Two of these blocks, one inside each ear of a prosthetic knee's fork, end the knee's travel both ways; 100 are needed a year. From the knee axis, with y forward and z up, a tooth's flat back arrives at full extension 1.6° past vertical, at y = -6 mm and z = -31.4 to -36.3 mm, and presses each block back with 1.67 kN at every step. Before that it must land on a rubber bumper of 12 x 4 x 4.76 mm, centred at z = -34.5 mm, whose front stands at y = -5 mm. At full flexion a flat pad comes down on a plane 22 mm from the axis that falls 30° to the rear. The ear's face lies 22 mm from the middle plane, where a spring 12.4 mm across swings past. Tooth and pad stand on a drum of 29 mm radius, which turns about the knee axis above the block. Behind the block a tray's wall stands at y = -22 mm, from z = -57 mm down. Through the ear come a 6 mm dowel at (-15, -39.5) and two M5 screws at (-15, -49) and (-15, -60.5), each reaching 12 mm beyond its face. Sweat gets in.

Both stops fit on one block, milled from 303 stainless bar, which stands repeated blows. Sweat can stain it and leave shallow pits, as its sulphur makes it less resistant than 304; the faces that take the blows are in compression, where such pits do little harm. The block is 15 mm thick, which leaves 0.8 mm beside the spring.

The front face leans 1.6°, so the tooth lies flat on it. A 12.8 x 5 mm pocket, 3.8 mm deep at its middle, takes the bumper and leaves it about 1 mm proud, with room to bulge. After that the steel beside and above the pocket takes the load. The top slopes at 30° for the pad.

The 1.67 kN acts above the dowel and tries to turn the block about its screws. The dowel therefore carries 1.67 x 20.25 / 15.25 = 2.2 kN, or 78 MPa in shear. Its hole is reamed to 5.98 mm for a press fit. The screws share the difference, 0.55 kN, and hold the block flat. Below the dowel the block narrows to a shank with the two M5 threads.

CAD program (CadQuery, mm):

```python
"""Stop block. Its x and y are the brief's y and z, from the knee axis; its z runs along that axis, through the block's thickness."""

import math
import cadquery as cq


def polar(r, angle):
    return r * math.cos(math.radians(angle)), r * math.sin(math.radians(angle))


PIN_FIT = 0.02  # a dowel's hole is reamed so much under size where it grips, and over size where it slides
DRUM_R = 29
PAD_HALF = 22
TOOTH_BACK = -5
KNEE_RANGE = 120
EAR_IN = 22
STOP_NOSE, STOP_IN, STOP_SCREWS = -26, 7, [(-15, -49), (-15, -60.5)]
STOP_END, STOP_SHANK, STOP_NECK = -65.5, (-18.6, -10), (-40, -46)  # each block narrows to a shank for its screws: its end, its back and front, and where it narrows
STOP_DOWEL = (-15, -39.5)
STOP_DOWEL_D = 6
BUMPER, BUMPER_POCKET, BUMPER_Z = (12, 4, 4.76), (12.8, 5), -34.5  # the pair takes 0.25 J, so the brake slows the swinging shin to 60 degrees a second before it lands
OVERRUN = 1.6  # degrees past straight, where each bumper is squeezed by 20% and fills its pocket, and the tooth lies flat on the steel round it


def stop_z(y):
    """The height at y of the plane in which the back of the drum's pad lies at full flexion."""
    c, s = polar(1, KNEE_RANGE)
    return (-PAD_HALF - c * y) / s


def stop_y(z):
    """Where the back of the drum's tooth lies at that height, once the bumpers have given way."""
    return TOOTH_BACK + z * math.tan(math.radians(OVERRUN))


def stop_outline():
    """The outline's corners (x, y, radius)."""
    front, (upper, lower) = stop_y(-DRUM_R), STOP_NECK
    return [(front, stop_z(front), 1.6), (STOP_NOSE, stop_z(STOP_NOSE), 1), (STOP_NOSE, stop_z(STOP_NOSE) - 3, 2),
            *[(y, STOP_END, 4) for y in STOP_SHANK], (STOP_SHANK[1], lower, 6.5), (stop_y(upper), upper, 3)]


def bumper_pocket():
    (wide, high), middle = BUMPER_POCKET, (EAR_IN - STOP_IN) / 2
    return (
        cq.Workplane("YZ", origin=(TOOTH_BACK - BUMPER[2], BUMPER_Z, middle))
        .rect(high, wide)
        .extrude(BUMPER[2] - TOOTH_BACK)
        .edges("|X")
        .fillet(1.6)
    )


thickness = EAR_IN - STOP_IN
corners = stop_outline()

stop = cq.Workplane("XY").polyline([(x, y) for x, y, _ in corners]).close().extrude(thickness)
for x, y, r in corners:
    stop = stop.edges(cq.selectors.NearestToPointSelector((x, y, thickness / 2))).fillet(r)

screws = cq.Workplane("XY").pushPoints(STOP_SCREWS).circle(5 / 2).extrude(thickness)
dowel = cq.Workplane("XY").pushPoints([STOP_DOWEL]).circle((STOP_DOWEL_D - PIN_FIT) / 2).extrude(thickness)

result = stop.cut(screws).cut(dowel).cut(bumper_pocket())
```
